- Strain relief inside a gripper's housing: two of these close around the cable's moulded tail, one from below and one from above.
- Datum: the cable's axis.
- Tail: soft TPU, 9.3 mm across, moulded on a 7.5 mm cable. It should be squeezed by about 0.4 mm all round, the same on every unit.
- Seat in the aluminium housing: a slot 26.8 x 5.2 mm with round ends, its floor 6 mm below the axis.
- The floor has M2 threads 22.4 mm apart, 4.7 mm deep, for screws 16 mm long.
- A ring terminal from the cable's shield goes under one screw head and must make contact with the housing.
- The cable is tugged as the arm moves.
- Yearly quantity: 3,000.

The squeeze should not depend on how hard somebody tightens a screw. Each half therefore ends flat on the cable's axis, and the two meet metal to metal around a bore of 8.5 mm. A 9.3 mm tail is then always squeezed by 0.4 mm, all round but for the chamfers where the halves meet.

One shape serves for both halves: 26.6 x 5 x 6 mm with round ends, which drops into the seat with 0.1 mm of play. Over the bore 1.75 mm of metal remains. The bore's rims at both ends are chamfered by 0.3 mm so that they don't cut the soft tail. Its two long edges, where the halves meet, have a chamfer of 0.5 mm: the tail is 0.8 mm wider than the groove there, and between sharp edges it could be nipped and hold the halves apart. The chamfer opens the groove's mouth to 9.5 mm and lets the tail in. It leaves a strip about 1 mm high on each side where the tail is squeezed by less than 0.4 mm, and right at the joint not at all. Clearance holes of 2.2 mm let the 16 mm screws through both halves, 12 mm in all, and 3.5 to 4 mm into the housing.

The halves are milled from 6061-T6, outline, groove and holes in one clamping, then tumbled. They stay bare, as nobody sees them. The shield's terminal reaches the housing through its screw, whose thread there must be free of anodising.

The model, in CadQuery:

```python
"""Cable clamp. The upper half; origin on the cable's axis, which runs along X."""

import cadquery as cq

LEAD_IN = 0.3
M2_CLEAR = 2.2
CLAMP_L = 26.6
CLAMP_W = 5
CLAMP_H = 6
CLAMP_BORE = 8.5
CLAMP_MOUTH = 0.5  # chamfer of the groove's long edges, so that the tail isn't nipped between the halves
CLAMP_SPAN = 22.4


bore = cq.Workplane("YZ").circle(CLAMP_BORE / 2).extrude(CLAMP_W, both=True)

# twice as high as the chamfer, so that its flanks run out into the groove
mouth = (
    cq.Workplane("YZ")
    .polyline(
        [
            (-CLAMP_BORE / 2 - CLAMP_MOUTH, 0),
            (CLAMP_BORE / 2 + CLAMP_MOUTH, 0),
            (CLAMP_BORE / 2 - CLAMP_MOUTH, 2 * CLAMP_MOUTH),
            (-CLAMP_BORE / 2 + CLAMP_MOUTH, 2 * CLAMP_MOUTH),
        ]
    )
    .close()
    .extrude(CLAMP_W, both=True)
)

clamp = (
    cq.Workplane("XY")
    .slot2D(CLAMP_L, CLAMP_W, 90)
    .extrude(CLAMP_H)
    .cut(bore)
    .faces("<X or >X")
    .edges("%CIRCLE")
    .chamfer(LEAD_IN)
    .cut(mouth)
    .faces(">Z")
    .workplane(origin=(0, 0, 0))
    .rarray(1, CLAMP_SPAN, 1, 2)
    .hole(M2_CLEAR)
)

result = clamp
```
